- Fixes a conical battery spring to the end wall of a plastic cell holder and carries its current, up to 0.53 A.
- Stack to clamp: spring wire 0.6 mm, contact plate 0.3 mm, plastic wall 1.2 mm. Plate and wall have 2.6 mm holes.
- The spring's eye is 2.36 mm inside and 3.56 mm outside. It must grip the shank.
- The fastener goes in through the spring's narrow end, which is 4.4 mm clear inside.
- With a cell in, the spring is 3.4 mm long above the plate.
- Outside, the wall has a recess 6.6 mm across. At one of the two places a stripped wire is clinched there too.
- No heat may reach the plastic.
- 200,000 a year.

Soldering would soften the plastic, so I rivet. Brass C260 conducts well and is soft enough to head cold and to spread by hand press.

The head must pass the spring's 4.4 mm opening and still cover its 3.56 mm eye. A diameter of 4.0 mm does both. Its dome is 0.9 mm high and ends 1.5 mm above the plate, which leaves 1.9 mm to the cell.

The shank is 2.4 mm across, 0.04 mm more than the spring's eye, so the spring grips it even before clamping. The grip is 0.6 + 0.3 + 1.2 = 2.1 mm.

A 1.5 mm bore hollows the shank to within 0.3 mm of the head. The thin tail splits into a six-pointed star, 4.8 mm across and 0.3 mm thick. It spreads the clamping force over the wall, fits the recess and traps the wire where there is one.

The part in OpenSCAD (millimetres):

```openscad
// Spring eyelet, as set; z = 0 is the underside of its head, one spring wire (0.6) above the contact plate, and the tail points down.

$fn = 96;

END_T = 1.4;
RECESS_DEPTH = 0.2;
EYELET_D = 2.4;
EYELET_BORE = 1.5;
EYELET_SOLID = 0.3;
EYELET_HEAD_H = 0.9;
EYELET_RIM = 0.25;
STAR_D = 4.8;
STAR_T = 0.3;
STAR_POINTS = 6;
STAR_W = 1;
CONTACT_T = 0.3;
SPRING_WIRE = 0.6;
SPRING_HEAD_D = 4;  // the head of the spring's eyelet, and the anvil that backs it, pass down the cone's bore
EYELET_GRIP = CONTACT_T + END_T - RECESS_DEPTH;

grip = EYELET_GRIP + SPRING_WIRE;
head_d = SPRING_HEAD_D;
eps = 0.01;

// domed head, flat underside at z = 0
module head() {
    rise = EYELET_HEAD_H - EYELET_RIM;
    dome_r = (pow(head_d / 2, 2) + pow(rise, 2)) / (2 * rise);
    dome_angle = asin(head_d / 2 / dome_r);
    steps = 24;

    rotate_extrude()
        polygon(concat(
            [[0, 0], [head_d / 2, 0], [head_d / 2, EYELET_RIM]],
            [for (i = [steps - 1 : -1 : 0])
                let (a = dome_angle * i / steps)
                [dome_r * sin(a), EYELET_HEAD_H - dome_r + dome_r * cos(a)]]
        ));
}

// tail, split and rolled out into a star
module star() {
    linear_extrude(STAR_T) {
        circle(EYELET_D / 2 + 0.3);
        for (i = [0 : STAR_POINTS - 1])
            rotate(i * 360 / STAR_POINTS)
                translate([0, -STAR_W / 2])
                    square([STAR_D / 2, STAR_W]);
    }
}

difference() {
    union() {
        head();
        translate([0, 0, -grip - eps])
            cylinder(d = EYELET_D, h = grip + 2 * eps);
        translate([0, 0, -grip - STAR_T])
            star();
    }
    translate([0, 0, -grip - STAR_T - eps])
        cylinder(d = EYELET_BORE, h = grip + STAR_T - EYELET_SOLID + eps);
}
```
